This part joins a wrist reducer's output to the next joint's housing and passes 200 N m at peak. Measure outward from the reducer's output face. That face has a Ø68 mm rim to centre on, eight M5 threads on a 50 mm circle, and between two of them a Ø4 mm pin standing out 6 mm. A fixed ring, Ø80 mm, begins 3.5 mm behind the face. A lip seal runs on Ø97 mm, 3.5 to 8.5 mm behind it. The heads of twelve fixed M4 screws, on a 96 mm circle, begin 10 mm behind it. The next housing's end lies 17 mm out; it is Ø100 mm outside with an 88 mm bore 17 mm deep. Six countersunk M4 screws enter it radially, 8 mm from its end, at 0, 60, 125, 180, 240 and 300° from the pin, counterclockwise as seen from the reducer. A Ø18 mm cable tube is bonded in the centre. The joint must reach IP54, and 200 are needed yearly.

Everything here is round and has to run true, so the flange is turned from 6061 in two chuckings, then drilled and slotted. The outside is painted, but the spigot, which has only 0.03 mm of play a side, and the seal's track must stay free of paint. The track is hard anodised, so that it wears little.

A 7 mm web takes the eight M5 screws. At 200 N m each carries 200 / 0.025 / 8 = 1,000 N. A lip 2.5 mm deep centres on the reducer's rim. The pin sits in a radial slot, 6 × 4.04 mm, so it sets only the angle and cannot fight the lip.

Behind the web a skirt with an 82 mm bore passes the fixed ring with 1 mm to spare and carries the Ø97 mm seal track. It ends 9 mm behind the reducer's face, 1 mm short of the fixed screws' heads. On the other side a spigot, Ø87.94 × 16 mm with an 8 mm wall, enters the next housing. It has six M4 threads, of which the one at 125° allows a single position, and an O-ring groove that lies before the screw holes. These holes pass through the wall behind the O-ring, so the screws are sealed with thread locker on their threads and under their heads.

CAD program (build123d, mm):

```python
"""Wrist output flange: the reducer's output face is z = -3, outward is -z, and the pin lies on +x."""

import math
from types import SimpleNamespace as Sizes
from build123d import *

CLEAR = {3: 3.4, 4: 4.5, 5: 5.5, 6: 6.6, 8: 9, 10: 11, 12: 13.5, 16: 17.5}
SLIP, BOND, LEAD_IN = 0.06, 0.08, 0.5  # play of a spigot, play of a bonded seat, chamfer of both
SLOT_PLAY = 0.04
SLOT_SPARE = 2
GROOVE_W = 2
GROOVE_BACK = 1.5
GLAND_H = 1.2
EFFICIENCY = 0.75
RING_H = 8
OUT_Z = -3
PILOT = 2.5
BOARD_T = 1.6
UPPER_POST = 15
READER_H = 3
REAR_WALL = 11
HOSE_D = 8
SMALL = Sizes(name="Small", tube=18, tube_d=20, tube_bore=16, tube_bearing=24, bore=21, spigot=23, pcd=30, screw=(3, 20), wave_t=14, cavity=37, hub=40,
              collar=44, journal=30, bearing=42, seat=28, flat=1, motor=70, gap=51, winding=5, rim=2, can_wall=4, brake=54, brake_h=16,
              brake_pcd=48, fix=3, brake_screw=25, ring=38, post_pcd=61, post=30, board=82, notch=(28.5, 10), rpm=3600, dowel=(4, 12),
              block=Sizes(w=28, foot=(27.5, 38.5), top=(24.5, 32), screws=(35.3, 6)), tabs={"branch": 41.6, "tube": 30.5},
              lead_r=30.5, lead_hole=3, lead=2.4, phase_r=36.5, phase_pitch=3.5, core=3, hose=HOSE_D, snap=(29.2, 33.8), keeper=(56, 1.5))


def drive_sizes(**given):
    """Heights along the joint's axis: z = 0 lies 3 mm behind the reducer's output face, and z rises into the joint."""
    g = Sizes(**given)
    g.rated = round(g.motor_nm * g.ratio * EFFICIENCY)
    g.mouth = g.od + 1
    g.flange_z = g.seal_w + 2 + g.screw[0]
    g.can_z = g.flange_z + g.flange_t
    g.seat_z = g.can_z + g.can_t
    g.back_z = g.can_z + g.depth
    g.stack_z = g.back_z + 3 + g.tail.winding
    g.bearing_z = g.stack_z + g.stack + g.tail.winding + 3
    g.rear_z = g.bearing_z + REAR_WALL
    g.board_z = g.rear_z + g.tail.post
    g.shaft_end = g.board_z - READER_H - 0.5
    g.ring_z = g.board_z + BOARD_T + READER_H + 0.5
    g.retainer_z = g.board_z + BOARD_T + UPPER_POST
    g.tube_z = (OUT_Z - g.web, g.ring_z + RING_H + 1)
    return g


SIZE_25 = drive_sizes(name="Wrist", size=25, ratio=120, mean=140, peak=200, moment=(155, 310), grams=1500, tail=SMALL, stack=18, motor_nm=1.25,
                      motor_grams=(270, 112), brake_nm=1.5, od=106, flange_t=9, pcd=96, screw=(4, 20), race=80, body=80, depth=27, out=68, out_pcd=50,
                      out_n=8, out_screw=(5, 16), can=85, can_t=4, bulkhead=10, seal=97, seal_w=5, web=7, neck_d=100, neck=20, turn=90)
SOCKET_S = Sizes(d=100, bore=88, deep=16, wall=8, count=6, screw=(4, 12), back=8)
KEYED = 5  # one screw of each socket stands so many degrees off its step, so that a link fits one way only
DOWN = (Align.CENTER, Align.CENTER, Align.MAX)


def polar(r, angle):
    return r * math.cos(math.radians(angle)), r * math.sin(math.radians(angle))


def circle(pcd, count, start=0):
    return [polar(pcd / 2, start + k * 360 / count) for k in range(count)]


def at_height(points, z):
    return [(x, y, z) for x, y in points]


def frame(origin, z, x):
    return Plane(origin, x_dir=x, z_dir=z).location


def radial(d, z, count, keyed=0):
    """Places round a cylinder, half a step off the x axis, each with its z pointing outward; the first is moved on by keyed."""
    points = [polar(d / 2, 180 / count + keyed)] + circle(d, count, 180 / count)[1:]
    return [frame((x, y, z), (x, y, 0), (0, 0, 1)) for x, y in points]


def turned(*corners):
    """Half section of a round piece from its corners (diameter, z) or (diameter, z, chamfer)."""
    spots, points = [Vector(c[0] / 2, c[1]) for c in corners], []
    for k, (spot, corner) in enumerate(zip(spots, corners)):
        sides = (spots[k - 1], spots[(k + 1) % len(spots)])
        points += [spot + (side - spot).normalized() * corner[2] for side in sides] if len(corner) > 2 else [spot]
    with BuildSketch(Plane.XZ) as section:
        with BuildLine():
            Polyline(*points, close=True)
        make_face()
    return section.sketch


def ring(bore, d, z0, z1):
    return turned((bore, z0), (d, z0), (d, z1), (bore, z1))


def socket_screws(s, d=None):
    """Radial screws of a socket whose face is z = 0 and whose bore goes down."""
    return radial(d or s.d, -s.back, s.count, KEYED)


def flange_hub(g):
    """Corners that all output flanges share: bore for the cable tube, pilot on the reducer, and the seal's track."""
    top = g.seal_w + 1
    return [(g.tail.tube + BOND, OUT_Z, LEAD_IN), (g.out + SLIP, OUT_Z), (g.out + SLIP, OUT_Z + PILOT, LEAD_IN), (g.race + 2, OUT_Z + PILOT),
            (g.race + 2, top, LEAD_IN), (g.seal, top, 0.8)] + ([(g.seal, -1), (g.neck_d, -1, 0.4)] if g.neck_d > g.seal + 1 else [])


def spigot(s, z):
    return [(s.bore - SLIP, z), (s.bore - SLIP, z - s.deep, 1), (s.bore - 2 * s.wall, z - s.deep, LEAD_IN)]


def groove(s, z):
    """For the O-ring of a spigot whose shoulder is at z: it enters last, and never passes the screws' holes."""
    return ring(s.bore - 2 * GLAND_H, s.bore, z - GROOVE_BACK - GROOVE_W, z - GROOVE_BACK)


def output_section(g, s):
    floor = OUT_Z - g.web
    return turned(*flange_hub(g), (g.neck_d, -g.neck, LEAD_IN), *spigot(s, -g.neck), (s.bore - 2 * s.wall, floor), (g.tail.tube + BOND, floor, LEAD_IN))


def output_screws(g):
    return circle(g.out_pcd, g.out_n, 180 / g.out_n)


def output_dowel(g):
    """It is pressed into the reducer, between two screws, and clocks the flange."""
    return Pos(g.out_pcd / 2, 0, OUT_Z)


def dowel_slot(g):
    """It points at the axis, so that the pilot alone centres the flange."""
    d = g.tail.dowel[0]
    with BuildSketch(Plane(output_dowel(g))) as slot:
        SlotOverall(d + SLOT_SPARE, d + SLOT_PLAY)
    return slot.sketch


def spigot_screws(g, s, d=None):
    """The flange is turned so that its keyed screw meets that of the next housing."""
    return [Pos(0, 0, -g.neck) * Rot(0, 0, g.turn) * place for place in socket_screws(s, d or s.bore)]


def flange_holes(g):
    with BuildPart() as holes:
        with Locations(*at_height(output_screws(g), OUT_Z)):
            Cylinder(CLEAR[g.out_screw[0]] / 2, g.web, align=DOWN)
        extrude(dowel_slot(g), -g.web)
    return holes.part


g = SIZE_25
s = SOCKET_S

with BuildPart() as flange:
    revolve(output_section(g, s), Axis.Z)
    revolve(groove(s, -g.neck), Axis.Z, mode=Mode.SUBTRACT)
    add(flange_holes(g), mode=Mode.SUBTRACT)
    with Locations(*spigot_screws(g, s)):
        Cylinder(s.screw[0] / 2, 2 * s.wall + 2, mode=Mode.SUBTRACT)

result = flange.part
```
